Eight rails per cabinet, 4,800 a year, carry four sliding shelves and are moved without tools. Datum: the middle of the cabinet's depth.

- **Uprights:** 1.21 mm sheet, at ±210 mm, with slots 9 mm wide and 3.5 mm high and 10 mm free behind. Left and right faces are 502.6 mm apart.
- **Shelf:** 495 mm wide, 515 mm deep, with sides 13 mm high on 6 mm soles. Flush with each side, 90 mm behind its middle, a tab 10 mm long and 1.2 mm thick hangs 2.5 mm down. It must stop the shelf at home and 180 mm out; lifted over the stop, the shelf comes out.
- **Load:** 325 N a shelf, also when drawn. A pull of about 75 N would tip the cabinet.
- **Room:** 268 mm to the rear, 277 mm to the front. Boxes 400 mm wide pass between the rails.

Dry air, -20 to 70 °C.

Friction decides the surface: 75 N / 325 N allows 0.23 at most. Plain aluminium, at about 0.4, would tip the cabinet. I extrude a 6063 channel, hard anodise it and add PTFE. At 0.2 the pull is 65 N, still to be measured.

The channel is 20 mm high with 2 mm flanges, 16 mm apart. That takes the 13 mm shelf side and 2.5 mm of lift, with 0.5 mm to spare. The upper flange catches the shelf's rear if someone leans on its drawn front.

A rib on the back is milled away to leave two hooks, 8 mm wide. Their 1.6 mm throat fits over the 1.21 mm sheet with room for the coating. The load turns them tighter against it. Drawn out, the front hook takes 163 N x 390 / 420 = 151 N.

The stop slot is 190.3 mm long, for 180 mm of travel and the 10 mm tab. Slot and hooks are centred, so one rail fits both sides. Its 531 mm length clears the rear by 2.5 mm.

The model, in OpenSCAD:

```openscad
// Rail, drawn on end: z runs along the cabinet's depth from its middle, y points up,
// and x points into the cabinet from the uprights' face. y = 0 is the rail's underside.

$fn = 96;
eps = 0.01;

DIE_R = 0.5;
UPRIGHT_SPAN = 420;
RAIL_L = 531;
RAIL_H = 20;
RAIL_W = 17;
RAIL_T = 2;
RAIL_BACK = 2.5;
HOOK_W = 8;
HOOK_THROAT = 1.6;
HOOK_RISE = 6;
SHELF_DRAW = 180;
STOP_W = 10;
STOP_SLOT_W = 4;
STOP_SLOT_L = SHELF_DRAW + STOP_W + 0.3;  // the tab's corners meet the slot's round ends

// [x, y, corner radius]
RAIL_SECTION = [
    [0, 0, DIE_R],
    [RAIL_W, 0, DIE_R],
    [RAIL_W, RAIL_T, DIE_R],
    [RAIL_BACK, RAIL_T, DIE_R],
    [RAIL_BACK, RAIL_H - RAIL_T, DIE_R],
    [RAIL_W, RAIL_H - RAIL_T, DIE_R],
    [RAIL_W, RAIL_H, DIE_R],
    [-HOOK_THROAT, RAIL_H, DIE_R],
    [-HOOK_THROAT, RAIL_H + HOOK_RISE, DIE_R],
    [-HOOK_THROAT - RAIL_T, RAIL_H + HOOK_RISE, DIE_R],
    [-HOOK_THROAT - RAIL_T, RAIL_H - RAIL_T, RAIL_T],
    [0, RAIL_H - RAIL_T, 0]
];

function xy(c) = [c[0], c[1]];
function unit(v) = v / norm(v);

// Arc that rounds the square corner p, between its neighbours
function corner_arc(before, p, after, r) =
    let (u = unit(before - p), v = unit(after - p))
    r == 0 ? [p] :
    [for (a = [0 : 360 / $fn : 90]) p + r * (u + v) - r * (v * cos(a) + u * sin(a))];

module rounded(corners) {
    n = len(corners);
    polygon([
        for (i = [0 : n - 1])
            each corner_arc(xy(corners[(i + n - 1) % n]), xy(corners[i]),
                            xy(corners[(i + 1) % n]), corners[i][2])
    ]);
}

module slot(length, width) {
    hull()
        for (side = [-1, 1])
            translate([0, side * (length - width) / 2])
                circle(d = width);
}

difference() {
    linear_extrude(RAIL_L, center = true)
        rounded(RAIL_SECTION);

    // the rib is milled away but for two hooks
    translate([-RAIL_W, 0, 0])
        rotate([90, 0, 90])
            linear_extrude(RAIL_W)
                difference() {
                    square([4 * RAIL_H, RAIL_L + 2 * eps], center = true);
                    for (side = [-1, 1])
                        translate([0, side * UPRIGHT_SPAN / 2])
                            square([4 * RAIL_H + 2 * eps, HOOK_W], center = true);
                }

    translate([RAIL_BACK + STOP_SLOT_W / 2, RAIL_T + DIE_R + eps, 0])
        rotate([90, 0, 0])
            linear_extrude(RAIL_T + DIE_R + 2 * eps)
                slot(STOP_SLOT_L, STOP_SLOT_W);
}
```
